In a toy's wheel drive, this gear turns on a fixed 1.5 mm steel pin and links two acetal gears of module 0.5, 20 degree pressure angle. Heights run along the pin. It is driven by a 9-tooth pinion, 9.75 mm away, with teeth from 17.9 to 20.6, and drives a 30-tooth wheel, also 9.75 mm away, with teeth from 20.9 to 23.0. Pinions in this train are shifted out by 0.4 module and wheels in by as much, with 0.1 mm of backlash. Fixed faces at 18.2 and 23.4 limit the gear endwise, and the case leaves a radius of 8.3 mm. It runs at 800 rpm in grease and sees at most 11 N mm, when a child twists the wheel. We need 400,000 a year.

At module 0.5, a distance of 9.75 mm means 39 teeth per pair. The gear therefore has a wheel of 30 teeth and a pinion of 9, moulded in one so that no joint carries torque. Both neighbours are acetal, so this one is PA6, since unlike plastics wear less on each other.

The wheel's teeth are 2 mm wide, from 18.4 to 20.4, and the pinion runs on to 23.2. That leaves 0.2 mm of play at each end. At that torque the pinion's teeth bear 11/2.25 = 5 N. The outward shift keeps the roots of so small a pinion thick.

The bore is 1.58 mm, free on the pin without letting the centre distance wander, and has a small chamfer at its foot. Three gates feed the web evenly, which keeps the wheel round. They lie in wells 0.4 mm deep, so that their scars can't rub on the face below.

The model, in CadQuery:

```python
"""Second gear."""

import math
import cadquery as cq

MODULE, SHIFT, BACKLASH = 0.5, 0.4, 0.1
MESHES = [(8, 28), (9, 30), (9, 30), (10, 32)]  # 124:1
WHEEL_SPANS = [(16.5, 17.9), (18.4, 20.4), (20.9, 23.0), (23.5, 27.6)]  # heights of each wheel's teeth, from the motor's end of the train
GEAR_ENDS = [(16.5, 20.6), (18.4, 23.2), (20.9, 27.9), (17.9, 33.4)]  # heights of each gear's two ends
GEAR_PIN = (1.5, 12)
BORE_PLAY = 0.08
GATE_D, GATE_RING, GATE_WELL = 0.7, 3.6, (1.8, 0.4)  # three pin gates on each gear's web, sunk so that their scars rub nothing


def polar(radius, angle):
    return radius * math.cos(math.radians(angle)), radius * math.sin(math.radians(angle))


def tip_radius(count):
    return MODULE * (count / 2 + 0.9 + (SHIFT if count < 17 else -SHIFT))


def teeth(count, start, end):
    """An involute spur gear of 20 degrees, a tooth on +x. Pinions are shifted out and wheels in."""
    shift, pressure = SHIFT if count < 17 else -SHIFT, math.radians(20)
    base, root, tip = MODULE * count / 2 * math.cos(pressure), MODULE * (count / 2 - 1.2 + shift), tip_radius(count)
    involute = lambda a: math.tan(a) - a
    half = lambda r: math.degrees((math.pi / 2 + 2 * shift * math.tan(pressure) - BACKLASH / 2 / MODULE) / count + involute(pressure)
                                  - involute(math.acos(min(base / r, 1))))
    middle = (base + tip) / 2
    gear = cq.Workplane("XY", origin=(0, 0, start)).moveTo(*polar(root, half(base) - 360 / count))
    for k in range(count):
        mid = 360 * k / count
        gear = (
            gear.lineTo(*polar(root, mid - half(base)))
            .lineTo(*polar(base, mid - half(base)))
            .threePointArc(polar(middle, mid - half(middle)), polar(tip, mid - half(tip)))
            .lineTo(*polar(tip, mid + half(tip)))
            .threePointArc(polar(middle, mid + half(middle)), polar(base, mid + half(base)))
            .lineTo(*polar(root, mid + half(base)))
        )
    return gear.close().extrude(end - start)


k = 1

(low, high), end, bore, (well, sunk_by) = WHEEL_SPANS[k], GEAR_ENDS[k][1], GEAR_PIN[0] + BORE_PLAY, GATE_WELL

# the bore, with a chamfer at its mouth
bore_cut = (
    cq.Workplane("XZ")
    .polyline([(0, low), (bore / 2 + 0.25, low), (bore / 2, low + 0.25), (bore / 2, end), (0, end)])
    .close()
    .revolve(360, (0, 0, 0), (0, 1, 0))
)

# a gate's well, with the gate's stub standing in it
gate = (
    cq.Workplane("XZ")
    .polyline([
        (0, low),
        (well / 2, low),
        (well / 2 - sunk_by * math.tan(math.radians(15)), low + sunk_by),
        (GATE_D / 2, low + sunk_by),
        (GATE_D / 2, low + 0.1),
        (0, low + 0.1),
    ])
    .close()
    .revolve(360, (0, 0, 0), (0, 1, 0))
)
gates = cq.Workplane("XY").polarArray(GATE_RING, 0, 360, 3).eachpoint(lambda loc: gate.val().moved(loc))

result = (
    teeth(MESHES[k][1], low, high)
    .union(teeth(MESHES[k + 1][0], high, end))
    .cut(bore_cut)
    .cut(gates)
)
```
